Where a servo's lead leaves the case, this part must hold it and stop it from kinking. Datum: outer face of the case's end wall; mm.
- Lead: flat ribbon of three cores, 4.2x1.4, threaded through before it is soldered.
- Case wall: 1.4 thick. Its notch is 5.7 wide and 2.4 high, open downward; a flat cover closes it once the lead is in place.
- Tugs on the lead must not reach the solder joints inside, and the part must not pull through the wall either way.
- Outside, it may stand out by 7 at most, because the servo is tilted through a panel with the lead fitted.
- Room inside the wall: 2 deep.
- Dry use, hand assembly, 50,000 a year.

The part must stretch over the lead and then be squeezed, so it is a soft TPE moulding, with a blade in the mould for the ribbon's slot.

The slot is 4.0 x 1.2, 0.2 mm smaller than the ribbon each way, and grips it along all 8.1 mm. The neck is 5.6 x 2.8 in a notch 2.4 high. With the 1.4 mm ribbon in it, the closed notch leaves 1.0 mm for the walls above and below the slot, which are 1.6 mm together when free. Closing the cover so takes 0.6 mm from them, three eighths, and that clamps the lead without a tie or a knot.

A flange on each side of the wall, 7.2 x 5 x 0.7, stops the part from moving in or out. They stand 1.5 mm apart, so it slides into the notch by hand.

Outside, a nose 5.2 mm long tapers by 3 degrees a side, so the lead bends gradually. With its flange it stands out 5.9 mm, within the 7 allowed.

CAD program (CadQuery, mm):

```python
"""Strain relief. Along x, from the outside of the case wall."""

import cadquery as cq

WALL = 1.4
FIT = 0.05
EDGE_R = 0.15
ROOT_R = 0.3
BLEND_R = 0.5
CORE_D = 1.4
LEAD_GRIP = 0.2  # the relief is stretched over the ribbon by this much, and grips it along its whole length
NECK_W = 5.6
NECK_H = 2.8
FLANGE_W, FLANGE_H, FLANGE_T = 7.2, 5, 0.7
NOSE_W, NOSE_H, NOSE_L, NOSE_TAPER, NOSE_R = 5.8, 3.4, 5.2, 3, 1

grip = WALL + 2 * FIT

nose = (
    cq.Workplane("YZ")
    .workplane(offset=FLANGE_T)
    .placeSketch(cq.Sketch().rect(NOSE_W, NOSE_H).vertices().fillet(NOSE_R))
    .extrude(NOSE_L, taper=NOSE_TAPER)
    .faces(">X")
    .edges()
    .fillet(2 * EDGE_R)
)
flange = cq.Workplane("YZ").rect(FLANGE_W, FLANGE_H).extrude(FLANGE_T).edges("|X").fillet(BLEND_R)
neck = cq.Workplane("YZ").rect(NECK_W, NECK_H).extrude(-grip).edges("|X").fillet(ROOT_R)
slot = (
    cq.Workplane("YZ")
    .slot2D(3 * CORE_D - LEAD_GRIP, CORE_D - LEAD_GRIP)
    .extrude(FLANGE_T + NOSE_L, both=True)
)

relief = (
    nose.union(flange)
    .edges()
    .filter(lambda e: abs(e.Center().x - FLANGE_T) < 0.001)
    .fillet(EDGE_R)
    .union(neck)
    .union(flange.translate((-grip - FLANGE_T, 0, 0)))
    .cut(slot)
)

result = relief
```
